- Side door of a welding wire feeder, opened at each change of wire with one finger and no tool.
- Datum: lower edge of the feeder's side at mid-length; x toward the fixed panel, z up. The door's inner face lies on the case.
- Case: ends at x −98, 139 high, corners square. Two button-head screws, heads Ø7.6 × 2.2, stand on it at x −89, z 10 and 129.
- Fixed panel: starts at x 18.5, 2 thick, outer corners rounded to 6, painted red, and should look continuous with the door.
- Hinge line: x 18, 5.5 outside the case; 110° of swing. Hinge leaf: M3 threads at x 5.5 and 12, z 117. Catch leaf: M3 at x 10, z 22. Both lie on the outside.
- A Ø12 magnet in the case at x −91, z 69.5 keeps the door shut.
- The wire drive behind the door is at welding voltage. Its steel pressure knob reaches to x −48.5 at z 104, with its axis 38 inside the case's face.
- Spatter and dust; 150 a year.

The magnet needs steel to pull on, and the fixed panel is 2 mm thick, so the door is a flat 2 mm sheet of DC01. It is laser cut, and painted red like the panel, since bare DC01 rusts. Hinge and catch carry it near top and bottom, and at 115.5 × 139 mm it needs no folded edge.

It stops at x 17.5, which leaves a 1 mm seam to the panel. The free corners have the panel's 6 mm radius, so the case's square ones show 2.5 mm past them; those at the seam have 1 mm.

The two case screws sit where the door has to lie flat. Instead of moving them, I cut 9 mm holes in which their heads stand free, with 0.7 mm all round.

A 20 mm mushroom knob at x −77, z 116 opens the door, with one finger behind its rim. It lies 95 mm from the hinge line and the magnet 109, so a finger has to pull only about 15% harder than the magnet holds. An M4 button-head screw holds it from inside, through a 4.5 mm hole. An open 14 mm finger hole would save both, but a man's fingertip is some 18 mm wide, 4 mm too much, and a slim one that gets in can touch the live pressure knob about 40 mm behind. Three 3.4 mm holes take the leaf screws from inside, which keeps the outside clean. Two more 4 mm holes lie near the seam, at top and bottom.

CAD program (build123d, mm):

```python
"""Feeder door. It is pulled open by a mushroom knob, and bares the idler roll, the pressure arm and its knob. The heads of the case's screws stand free in its corners.
Here y is the height, and z points out of the case from the door's inner face."""

import math
from build123d import *

class Sizes:
    """The named sizes of one part of the product."""

    def __init__(self, **sizes):
        self.sizes = sizes

    def __getattr__(self, name):
        return self.sizes[name]


CLEAR = {3: 3.4, 4: 4.5, 5: 5.5, 6: 6.6, 8: 9, 10: 11}  # clearance holes
SHEET_T = 2
FEEDER = Sizes(at=(-77, 346, 406), length=196, width=142, high=139, lip=30, screw_in=9, screw_z=10, side_screws=(), seam=18, knob=(46, 21), wire=(16, -44), socket_d=30,
               socket_screws=44, handle=(-52, -22), handle_screws=60, feet=((-70, -47), (88, 20), (-50, 56), (10, 56)), corner=6,
               pull=(-77, 116), ports=((73, 42), (36, 48), (36, 14)))  # in its floor: welding current, gas and control, water and buttons
DOOR = Sizes(swing=110, hinge_z=22, pin_z=3.5, pin_d=2.5, head_d=9, holes=(9, 6), lip=17, magnet_x=-91)
HINGE = Sizes(width=20, t=3.5, barrel=5, heel=2.6, leaf=16, fixed=9, leaf_screws=(-12.5, -6), fixed_screws=(6,), screw=5)
CATCH = Sizes(width=22, t=7, barrel=7, leaf=11, fixed=11, leaf_screws=(-8,), fixed_screws=(8,), screw=6)
CATCH.heel = CATCH.t / 2 * math.tan(math.radians(DOOR.swing / 2))
UP = (Align.CENTER, Align.CENTER, Align.MIN)
DOWN = (Align.CENTER, Align.CENTER, Align.MAX)
FLIP = Rot(180, 0, 0)


def outline(points, plane=Plane.XZ):
    """A closed sketch through the points; a third number rounds that corner."""
    with BuildSketch(plane) as sketch:
        with BuildLine():
            Polyline([p[:2] for p in points], close=True)
        make_face()
        for u, v, radius in (p for p in points if len(p) == 3):
            fillet(sketch.vertices().sort_by_distance((u, v, 0))[0], radius)
    return sketch.sketch


def sink(places, d, depth, above=0, head=0, cone=0):
    """Holes down the z of each place, cleared above it to the head's diameter, or countersunk to the cone's."""
    with Locations(*places):
        Cylinder(d / 2, depth, align=DOWN, mode=Mode.SUBTRACT)
        if above:
            Cylinder((head or d) / 2, above, align=UP, mode=Mode.SUBTRACT)
        if cone:
            with Locations((0, 0, 1.5)):
                Cone(d / 2, cone / 2 + 1.5, (cone - d) / 2 + 1.5, align=DOWN, mode=Mode.SUBTRACT)


def over(places):
    return [place * FLIP for place in places]


def low_and_high(x, z, out=0):
    """A place near the foot of the feeder's side, and its twin near the top."""
    return [Pos(x, height, out) for height in (z, FEEDER.high - z)]


CORNER_X = FEEDER.length / 2 - FEEDER.screw_in
HINGES = dict(zip((CATCH, HINGE), low_and_high(FEEDER.seam, DOOR.hinge_z, SHEET_T + DOOR.pin_z)))


def leaf_screws(kind, fixed):
    """On the back of a leaf."""
    return over([Pos(x, 0, -DOOR.pin_z) for x in (kind.fixed_screws if fixed else kind.leaf_screws)])


def leaf_holes(fixed):
    return [place * screw for kind, place in HINGES.items() for screw in leaf_screws(kind, fixed)], CLEAR[3]


def feeder_side(outer, seam, holes):
    """One half of the feeder's side, with its two outer corners rounded."""
    f = FEEDER
    with BuildPart() as half:
        extrude(outline([(seam, 0, 1), (outer, 0, f.corner), (outer, f.high, f.corner), (seam, f.high, 1)], Plane.XY), SHEET_T, dir=(0, 0, 1))
        for places, d in holes:
            sink([Pos(place.position.X, place.position.Y, SHEET_T) for place in places], d, SHEET_T)
    return half.part


f = FEEDER
holes = [(low_and_high(-CORNER_X, f.screw_z), DOOR.head_d), leaf_holes(fixed=False), (low_and_high(*DOOR.holes), 4), ([Pos(*f.pull)], CLEAR[4])]  # the last takes the mushroom knob's screw

result = feeder_side(-f.length / 2, f.seam - 0.5, holes)
```
